Housing of a small d.c. motor; it also returns the magnets' flux. Z runs back from its front face.

- Two arc magnets, outer radius 11.48 mm, 140° each, centred on ±Y, from z 3.35 to 21.35 mm. A spring at +X pushes their edges toward −X. They need stops there and in front.
- Front bearing, 5.04 ±0.011 mm across and 3.3 mm long, pressed in from z −2.3 to 1 mm; it takes 6 N forwards. The 1.97 mm shaft passes out.
- Outer housing: a 24.6 mm seat; in front a recess 6.5 mm across and 3.2 mm deep; two 2.1 mm pegs on X, 17 mm apart, reaching 0.9 mm back.
- End plate, 0.7 mm thick, outer face at z 31 mm, with 5 mm lugs on ±X and ±Y; to be held for good.
- Brush holder keys on ±X, 2.4 mm wide, 1.6 mm long, ahead of the plate.
- 50,000 a year.

Flux and quantity both point to low-carbon sheet steel, deep drawn in a transfer press and zinc plated. With 0.7 mm sheet the can is 24.4 mm outside and 23 mm inside, which fits both the seat and the magnets.

The bearing sits in a drawn boss, 6.4 mm across and 3 mm high, sized to a 5 mm bore. Its end is closed down to a 2.6 mm shaft hole, so thrust cannot push the bearing out.

Flutes drawn into the wall serve as magnet stops, with no added parts: two long ones meet the magnets' edges near −X, and two short ones on ±Y meet their front ends.

The rim has four notches 5.2 mm wide for the plate's lugs, with narrower, deeper ones on ±X for the holder's keys. Four 2.5 mm tabs beside the Y notches fold over the plate. Two 2.5 mm holes take the pegs.

The model, in FreeCAD:

```python
"""Motor can."""

import math

import FreeCAD as App
import Part
from FreeCAD import Vector

LEAD_IN = 0.3
SHELL_L = 50
BOND_LINE = 0.02
NOSE_WALL = 1
NOSE_HOLE_D = 2.6
SEAL_W = 2.5
BACKING_T = 0.8
BACKING_PLAY = 0.2
CAN_D, CAN_L, CAN_T, CAN_CORNER_R = 24.4, 31, 0.7, 2.1
BOSS_D, BOSS_H, BOSS_ROOT_R, BOSS_TOP_R = 6.4, 3, 0.4, 1
FACE_HOLE_D, FACE_HOLE_PITCH = 2.5, 17
CRIMP_W, CRIMP_L, PLATE_LUG_W, NOTCH_PLAY = 2.5, 1.2, 5, 0.2
FLUTE_R, FLUTE_L = 1, 17  # drawn into the wall as stops for the magnets
CAN_BORE = CAN_D - 2 * CAN_T
MAGNET_L = 18
MAGNET_ARC = 140
MAGNET_R = CAN_BORE / 2 - BOND_LINE
BUSH_L = 3.3
LAMINATIONS = 30
LAMINATION_T = 0.5
CORE_L = LAMINATIONS * LAMINATION_T
INSULATOR_T = 0.8
SPACER_L = 2.2
SPACER_GAP = 0.5
WASHER_T = 0.25
END_PLAY = 0.2
HOLDER_KEY_W, HOLDER_KEY_L = 2.4, 1.6  # keys trapped in the can's notches by the end plate
NOSE_X = SHELL_L / 2
SEAL_X = NOSE_X - NOSE_WALL - SEAL_W
BACKING_X = SEAL_X - BACKING_T
CAN_X = BACKING_X - BACKING_PLAY - BOSS_H
FRONT_BUSH_X = CAN_X + BOSS_H - CAN_T - BUSH_L
ROTOR_FRONT_X = FRONT_BUSH_X - END_PLAY / 2 - WASHER_T
CORE_FRONT_X = ROTOR_FRONT_X - SPACER_L - SPACER_GAP - INSULATOR_T
CORE_REAR_X = CORE_FRONT_X - CORE_L
CORE_X = CORE_REAR_X + CORE_L / 2


def outline(*corners):
    """A polygon in the XZ plane through corners (x, z) or (x, z, corner radius)."""
    points = [Vector(c[0], 0, c[1]) for c in corners]
    bends = []
    for i, (c, p) in enumerate(zip(corners, points)):
        if len(c) == 2:
            bends.append((p,))
            continue
        back = (points[i - 1] - p).normalize()
        ahead = (points[(i + 1) % len(points)] - p).normalize()
        half = back.getAngle(ahead) / 2
        start = p + back * (c[2] / math.tan(half))
        end = p + ahead * (c[2] / math.tan(half))
        middle = p + (back + ahead).normalize() * (c[2] / math.sin(half) - c[2])
        bends.append((start, middle, end))
    edges = []
    for i, bend in enumerate(bends):
        edges.append(Part.LineSegment(bends[i - 1][-1], bend[0]).toShape())
        if len(bend) == 3:
            edges.append(Part.Arc(*bend).toShape())
    return Part.Face(Part.Wire(edges))


def turned(*corners):
    """A half section (radius, z) revolved about Z."""
    return outline(*corners).revolve(Vector(0, 0, 0), Vector(0, 0, 1), 360)


def boss_corners(hole_r):
    """The drawn bearing boss of can and end plate, on a face at z = 0: from the outer root over the top to the inner root."""
    inside = BOSS_D / 2 - CAN_T
    return [(BOSS_D / 2, 0, BOSS_ROOT_R), (BOSS_D / 2, BOSS_H, BOSS_TOP_R), (hole_r, BOSS_H), (hole_r, BOSS_H - CAN_T), (inside, BOSS_H - CAN_T, BOSS_TOP_R - CAN_T), (inside, -CAN_T, BOSS_ROOT_R + CAN_T)]


def flutes(radius):
    """Round flutes that run from the can's front: two long ones stop the magnets' edges and two short ones their ends."""
    ridge, wall = FLUTE_R + CAN_T + BOND_LINE, CAN_D / 2
    beside = 90 + MAGNET_ARC / 2 + math.degrees(math.acos((MAGNET_R**2 + wall**2 - ridge**2) / (2 * MAGNET_R * wall)))
    short = CAN_X - CORE_X - MAGNET_L / 2 + LEAD_IN - math.sqrt((ridge + LEAD_IN) ** 2 - (wall - MAGNET_R + LEAD_IN) ** 2)
    tools = []
    for angle, length in ((beside, FLUTE_L), (-beside, FLUTE_L), (90, short), (-90, short)):
        end = Vector(wall, 0, -length)
        ball = Part.makeSphere(radius)
        ball.Placement = App.Placement(end, App.Rotation(Vector(0, 1, 0), -45))
        tool = Part.makeCylinder(radius, length + BOSS_H, end).fuse(ball)
        tools += tool.rotated(Vector(0, 0, 0), Vector(0, 0, 1), angle).Solids
    return tools


def cup_outside(length):
    outside = turned((0, -length), (CAN_D / 2, -length), (CAN_D / 2, 0, CAN_CORNER_R), *boss_corners(0)[:3])
    outside = outside.cut(flutes(FLUTE_R)).Solids[0]
    hollows = [f for f in outside.Faces if isinstance(f.Surface, (Part.Cylinder, Part.Sphere)) and math.isclose(f.Surface.Radius, FLUTE_R)]
    edges = [e for f in hollows for e in f.Edges if not e.Degenerated]
    rims = [e for e in edges if sum(e.isSame(other) for other in edges) == 1]
    return outside.makeFillet(CAN_T, rims).Solids[0]


def cup_inside(length):
    inside = turned(*boss_corners(0)[3:], (CAN_BORE / 2, -CAN_T, CAN_CORNER_R - CAN_T), (CAN_BORE / 2, -length), (0, -length))
    return inside.cut(flutes(FLUTE_R + CAN_T)).Solids[0]


def make_can(crimped=True):
    """Origin on the front face; Z points forward here, so the brief's z values change sign. It leaves the press with its four rim tabs straight; they are folded over the end plate, one on each side of the two notches on Y."""
    tab_l, crimp_in, notch_w = CRIMP_L + CAN_T / 2 + 0.1, CAN_BORE / 2 - CRIMP_L, PLATE_LUG_W + NOTCH_PLAY
    if crimped:
        rim = turned((CAN_D / 2, -CAN_L), (crimp_in, -CAN_L), (crimp_in, -CAN_L - CAN_T), (CAN_D / 2, -CAN_L - CAN_T, CAN_T - 0.05))
    else:
        rim = turned((CAN_D / 2, -CAN_L), (CAN_BORE / 2, -CAN_L), (CAN_BORE / 2, -CAN_L - tab_l), (CAN_D / 2, -CAN_L - tab_l))
    tabs = []
    for x in (-notch_w / 2 - CRIMP_W, notch_w / 2):
        tabs += rim.common(Part.makeBox(CRIMP_W, 2 * CAN_D, 3 * CAN_L, Vector(x, -CAN_D, -1.5 * CAN_L))).Solids

    can = cup_outside(CAN_L).cut(cup_inside(CAN_L)).Solids[0]
    can = can.cut(Part.makeCylinder(NOSE_HOLE_D / 2, 2 * BOSS_H))
    for x in (-FACE_HOLE_PITCH / 2, FACE_HOLE_PITCH / 2):
        can = can.cut(Part.makeCylinder(FACE_HOLE_D / 2, 4 * CAN_T, Vector(x, 0, -2 * CAN_T)))
    key_w = HOLDER_KEY_W + 1.5 * NOTCH_PLAY
    for width, depth, height in (
        (notch_w, 2 * CAN_D, CAN_T),
        (2 * CAN_D, notch_w, CAN_T),
        (2 * CAN_D, key_w, CAN_T + HOLDER_KEY_L + NOTCH_PLAY),
    ):
        can = can.cut(Part.makeBox(width, depth, height, Vector(-width / 2, -depth / 2, -CAN_L)))
    return can.Solids[0].fuse(tabs).removeSplitter()


result = make_can()
Part.show(result)
```
